Three small steel blades swing under this rotor of a robotic mower and must cut a 180 mm circle at 3,200 rpm. Taking the hub's seat as zero, the hub has a 16 mm pilot 3 mm long below it and three M4 threads on a 32 mm circle, for screws with heads 4 mm high; the blades, 18 mm wide and 23.5 mm from pivot to tip, run 7.4 to 8 mm below the seat, and a fixed cover leaves 12 mm above it. Each blade pulls outward with 20 N, and its M4 pivot screw, which reaches 10.9 mm up from the rotor's underside, is changed many times in a season among wet grass and stones.

Stones and repeated blade changes decide this one. Glass-filled nylon is tough and light, and brass inserts give the pivot screws metal threads.

The pivots lie at 66 mm radius, which puts the blades' corners on the 180 mm circle. The disc is 156 mm across and 3 mm thick. Its underside is 7.1 mm below the hub's seat, 0.3 mm above the blades. The middle is dished up by 4.1 mm, so the 4 mm heads of the hub screws end inside the underside and don't drag in the grass.

Each pivot has a post 12.6 mm across with a 5.6 mm hole for an M4 insert 8.1 mm long, and 3.5 mm of wall round it. A 4.3 mm hole runs on through the post for the screw's tip. Six ribs and a rim 3 mm high stiffen the plate. They stand on top, so the face toward the grass stays smooth.

The model, in build123d:

```python
"""Disc. z runs up from the ground, with the cutter at its highest; the hub's seat, the brief's zero, is at z = 68."""

import math
from build123d import *

DRAFT = 1.0  # degrees, on moulded walls
CUT_HEIGHTS = (20, 60)
BLADE_PIVOT_R = 66
DISC_R, DISC_Z, HUB_PCD, CUTTER_HUB_Z = 78, 60.9, 32, (65, 68, 75, 83.5)


def tan(degrees):
    return math.tan(math.radians(degrees))


def polar(r, degrees):
    return r * math.cos(math.radians(degrees)), r * math.sin(math.radians(degrees))


def round_about(radius, count, first=0.0, centre=(0, 0)):
    return [(centre[0] + x, centre[1] + y) for x, y in (polar(radius, first + 360 * k / count) for k in range(count))]


def rod(start, way, length, d):
    return Solid.make_cylinder(d / 2, length, Plane(start, z_dir=way))


def bore(x, y, z0, z1, d):
    return rod((x, y, min(z0, z1)), (0, 0, 1), abs(z1 - z0), d)


def post(x, y, root, tip, d, draft=DRAFT):
    """A round boss, or a core pin, that is d across at its tip and wider at its root."""
    high = abs(tip - root)
    return Solid.make_cone(d / 2 + high * tan(draft), d / 2, high, Plane((x, y, root), z_dir=(0, 0, tip - root)))


def rib(a, b, root, tip, thick, draft=0.6):
    """A straight rib from a to b that is so thick at its tip."""
    along = (Vector(b) - Vector(a)).normalized()
    across, wires = Vector(-along.Y, along.X), []
    for z in (root, tip):
        grow = abs(tip - z) * tan(draft)
        ends = (Vector(*a, z) - along * grow, Vector(*b, z) + along * grow)
        wires.append(Wire.make_polygon([ends[k] + across * side * (thick / 2 + grow) for k, side in ((0, -1), (1, -1), (1, 1), (0, 1))]))
    return Solid.make_loft(wires, ruled=True)


def turned(profile, corner=0.0):
    """A profile given as radius, z, turned about z."""
    face = Face(Wire.make_polygon([(r, 0, z) for r, z in profile]))
    return Solid.revolve(face.fillet_2d(corner, face.vertices()) if corner else face, 360, Axis.Z)


HUB_SCREWS = round_about(HUB_PCD / 2, 3, 60)
BLADE_PIVOTS = round_about(BLADE_PIVOT_R, 3)
INSERT_L, INSERT_HOLE, BLADE_SCREW_Z = 8.1, 5.6, CUT_HEIGHTS[1] - 0.2  # the standard M4 heat-set insert; its 6.3 knurl melts into that hole and is not drawn
HUB_D = (16, 44, 17)  # the hub's diameters: pilot, flange and upper boss; only the pilot's is used here


def disc_face(rise):
    """The underside of the disc, raised by so much, as radius, z."""
    return [(0, CUTTER_HUB_Z[0] + rise), (27, CUTTER_HUB_Z[0] + rise), (39, DISC_Z + rise), (DISC_R, DISC_Z + rise)]


top = DISC_Z + 3
with BuildPart() as disc:
    add(turned([*disc_face(0), (DISC_R - 0.2, top + 3), (DISC_R - 2.4, top + 3), (DISC_R - 2.6, top), *disc_face(3)[-2::-1]]))
    add([post(x, y, top - 1, BLADE_SCREW_Z + 13, 12.6) for x, y in BLADE_PIVOTS] + [rib(polar(30, turn), polar(DISC_R - 2, turn), top, top + 2.5, 2) for turn in range(0, 360, 60)])
    add(turned([(0, 50), (39, 50), *disc_face(0)[-2::-1]]), mode=Mode.SUBTRACT)
    add([bore(0, 0, DISC_Z, 80, HUB_D[0] + 0.1)] + [bore(x, y, DISC_Z, 80, 4.5) for x, y in HUB_SCREWS], mode=Mode.SUBTRACT)
    add([bore(x, y, DISC_Z - 1, DISC_Z + INSERT_L, INSERT_HOLE) for x, y in BLADE_PIVOTS] + [bore(x, y, DISC_Z, 80, 4.3) for x, y in BLADE_PIVOTS], mode=Mode.SUBTRACT)

result = disc.part
```
